On the deck of a welding gantry, a plastic cable chain 200 mm wide and 60 mm high lays itself down and picks itself up as a carriage travels. Its lower run needs guiding from the fixed end over 3.95 m, plus 170 mm for the bow, while the returning run passes with its underside 284 mm above the deck. The chain's fixed end is held by two M6 screws, 120 mm apart across the chain, that reach down into threads in the flat steel deck; each chain gets two identical guides in line, welded to the deck, 80 a year, and fitters handle the cables beside them.

The guide has to cover 3.95 + 0.17 = 4.12 m. Two lengths of 2,200 mm give 4.4 m, and a hole pair 70 mm from one end places the chain's fixed end just inside the first of them.

The deck carries the weight, so the section only has to steer. I fold a U from 4 mm S235, 230 mm wide outside. That leaves 222 mm inside, or 11 mm of play on each side of the chain. The lips are 40 mm high, which holds the 60 mm links sideways and stays far below the returning run.

Two 6.6 mm holes, 120 mm apart, let the chain's screws pass through into the deck. The second length has the same holes and doesn't use them, which saves a variant. Short welds to the deck hold both lengths in place. The upper edges of both lips and the edges round both cut ends are broken by 0.4 mm, because hands and cables pass over them. With the lips alone, the ends would stay sharp where the cables enter the chain.

The part in OpenSCAD (millimetres):

```openscad
// Chain trough.

$fn = 96;

EDGE_BREAK = 0.4;
CHAIN_END = 70;
TROUGH_W = 230;
TROUGH_H = 40;
TROUGH_T = 4;
TROUGH_L = 2200;
CLEAR_6 = 6.6;
LUG_PITCH = 120;
BEND_R = 1.5 * TROUGH_T;
eps = 0.01;


// The section's outline up to a given height, inset from the outside of the sheet.
module fold_side(inset, top) {
    x = TROUGH_W / 2 - inset;
    r = BEND_R + TROUGH_T - inset;
    hull() {
        for (side = [-1, 1])
            translate([side * (x - r), inset + r])
                circle(r);
        translate([-x, top - 1])
            square([2 * x, 1]);
    }
}

// The outside of the U, with its end edges broken.
module outside() {
    hull() {
        translate([0, 0, EDGE_BREAK])
            linear_extrude(TROUGH_L - 2 * EDGE_BREAK)
                fold_side(0, TROUGH_H);
        linear_extrude(TROUGH_L)
            fold_side(EDGE_BREAK, TROUGH_H - EDGE_BREAK);
    }
}

// The space within the U, flared to break the edges at both ends.
module inside() {
    top = TROUGH_H + 1;
    translate([0, 0, -eps])
        linear_extrude(TROUGH_L + 2 * eps)
            fold_side(TROUGH_T, top);
    for (end = [0, 1])
        translate([0, 0, end * TROUGH_L])
            mirror([0, 0, end])
                hull() {
                    translate([0, 0, -2 * eps])
                        linear_extrude(eps)
                            fold_side(TROUGH_T - EDGE_BREAK - eps, top);
                    linear_extrude(EDGE_BREAK)
                        fold_side(TROUGH_T, top);
                }
}

// Breaks the cut edges along both lips of a folded U.
module break_lips() {
    for (side = [-1, 1], inset = [0, TROUGH_T])
        translate([side * (TROUGH_W / 2 - inset), TROUGH_H, -eps])
            cylinder(r = EDGE_BREAK, h = TROUGH_L + 2 * eps, $fn = 4);
}

module chain_screws() {
    for (x = [-LUG_PITCH / 2, LUG_PITCH / 2])
        translate([x, -eps, CHAIN_END])
            rotate([-90, 0, 0])
                cylinder(d = CLEAR_6, h = TROUGH_T + 2 * eps);
}

// A folded U, open toward +y.
difference() {
    outside();
    inside();
    break_lips();
    chain_screws();
}
```
